Small pinion wanted for the motor shafts of a cleaning robot. The same piece serves two wheel drives and two brush drives, so we need 240,000 a year.

- Shaft: 2 mm, with a flat that leaves 1.5 mm, 3 mm long at the tip. The pinion must hold without glue or screw.
- Mating gear: 36 teeth, module 0.5, 20 degrees, profile shift -0.3, face 2 mm, at a centre distance of 12 mm. The first stage must give 3:1.
- Screw heads on the motor's face begin 5.7 mm from the shaft's axis.
- Load: 3.5 mN m at 5,600 rpm, in short peaks 9.3 mN m, both ways. Greased, in a closed case, and it should run quietly.

The ratio of 3:1 against 36 teeth fixes 12 teeth. At 20 degrees so few teeth would be undercut at the root; a profile shift of +0.3 avoids that, and with the mating gear's -0.3 the centres stay at 12 mm. The tips reach a radius of 3.6 mm, well inside the screw heads.

At the peak the teeth carry 9.3 / 3 = 3.1 N. On the 2 mm face, with a form factor of 0.3, that bends the roots with about 10 MPa. Acetal bears this easily, runs quietly and needs little grease. At this number it is moulded, with the teeth in the cavity and a pin gate on the end face.

The pinion is 3 mm wide, which uses the whole flat and leaves room for error along the shaft. The bore is D-shaped and 0.04 mm under the shaft, so it is pressed on while the flat carries the torque. Between bore and tooth root 1.5 mm of material remain.

The model, in FreeCAD:

```python
"""Motor pinion."""

import FreeCAD as App
import Part
from FreeCAD import Vector
from math import acos, cos, degrees, radians, sin, tan

FINE = 0.5
PINION = 12
SHIFT = 0.3
BACKLASH = 0.1
MOTOR_PINION_W = 3
SHAFT_D, SHAFT_FLAT = 2, 0.5  # motor shafts, 1.5 over the flat


def polar(r, angle):
    return Vector(r * cos(radians(angle)), r * sin(radians(angle)), 0)


def teeth(module, count, shift):
    """Involute teeth, 20 degrees, with round roots and one tooth on +x."""
    pitch = module * count / 2
    base, tip, root = pitch * cos(radians(20)), pitch + module * (0.95 + shift), pitch - module * (1.25 - shift)
    involute = lambda r: degrees(tan(acos(base / r)) - acos(base / r))
    half = 90 / count + degrees((shift * module * tan(radians(20)) - BACKLASH / 4) / pitch) + involute(pitch)
    foot, waist = max(base, root + 0.45 * module), root + 0.3 * module
    flank = [(r, half - involute(r)) for r in (foot, 0.6 * foot + 0.4 * tip, tip)]
    edges, step = [], 360 / count
    for k in range(count):
        up, down = ([polar(r, k * step + s * a) for r, a in flank] for s in (-1, 1))
        gap = [
            polar(waist, k * step - flank[0][1]),
            polar(waist, k * step + flank[0][1]),
            polar(waist, (k + 1) * step - flank[0][1]),
        ]
        edges += [
            Part.LineSegment(gap[0], up[0]).toShape(),
            Part.Arc(*up).toShape(),
            Part.LineSegment(up[2], down[2]).toShape(),
            Part.Arc(*down[::-1]).toShape(),
            Part.LineSegment(down[0], gap[1]).toShape(),
            Part.Arc(gap[1], polar(root, (k + 0.5) * step), gap[2]).toShape(),
        ]
    return Part.Face(Part.Wire(edges))


def make_motor_pinion():
    pinion = teeth(FINE, PINION, SHIFT).extrude(Vector(0, 0, MOTOR_PINION_W))
    shaft = Part.makeCylinder((SHAFT_D - 0.04) / 2, MOTOR_PINION_W)
    shaft = shaft.common(Part.makeBox(2 + SHAFT_FLAT, 4, MOTOR_PINION_W, Vector(-2, -2, 0)))
    return pinion.cut(shaft)


result = make_motor_pinion()
Part.show(result)
```
